A vacuum gripper for cartons has a shallow chamber above and a foam pad with fifteen open cells below. A plate between them must close the chamber and feed each cell through its own valve. Datum: the pad's centre, x across, y along.

- Chamber body and foam are both 200 × 300 mm, with 42 mm corner radii.
- The body's sealing rim is 12 mm wide, with twelve M4 threads at (±94, ±35), (±94, ±105) and (±35, ±144).
- Cells are centred on a grid of three by five, 60 mm apart in x and 56 mm in y.
- Each valve has an M5 stud 6 mm long, and screws in from the foam's side.
- The foam is glued on and needs a flat face.
- Above the plate at least 4.6 mm is free.
- Pressure difference up to 20 kPa.
- Its mass counts against the arm's payload. 150 a year.

This is a flat lid with 27 holes, so I laser cut it from 5052-H32 sheet, then countersink and tap it. Aluminium saves payload, and anodising protects it.

The outline follows body and foam. Twelve holes for M4 are countersunk to 9 mm, so the heads lie flush and the foam can be glued over them. Fifteen M5 threads sit at the cell centres. The sheet is 3.04 mm thick, which gives nearly four turns of thread; the valve studs then stand 3 mm into the chamber, within the 4.6 mm.

The same thickness carries the vacuum. Over the open 176 × 276 mm, with edges taken as free to turn, 20 kPa gives 0.52 × 0.02 × 176² / 3.04² = 35 MPa. The middle bows by about 0.9 mm and touches nothing above.

CAD program (CadQuery, mm):

```python
"""Suction plate, drawn upside down: the chamber's side is z = 0, and the countersunk foam side is on top."""

import cadquery as cq

SHEET_T = 3.04
CLEAR = 4.5
PAD = (200, 300)
PAD_R = 42
PAD_WALL = 12
PAD_SCREW_PITCH = 70
CELLS = (3, 5)
CELL_PITCH = (60, 56)

suction_blank = (
    cq.Workplane("XY")
    .rect(*PAD)
    .extrude(SHEET_T)
    .edges("|Z")
    .fillet(PAD_R)
)

x, y = [(side - PAD_WALL) / 2 for side in PAD]
pad_screws = [
    (i * size[0] / 2, j * size[1] / 2)
    for size in ((2 * x, PAD_SCREW_PITCH), (2 * x, 3 * PAD_SCREW_PITCH), (PAD_SCREW_PITCH, 2 * y))
    for i in (-1, 1)
    for j in (-1, 1)
]

result = (
    suction_blank
    .faces(">Z")
    .workplane(origin=(0, 0, SHEET_T))
    .pushPoints(pad_screws)
    .cskHole(CLEAR, 9, 90)
    .faces(">Z")
    .workplane(origin=(0, 0, SHEET_T))
    .rarray(*CELL_PITCH, *CELLS)
    .hole(5)
)
```
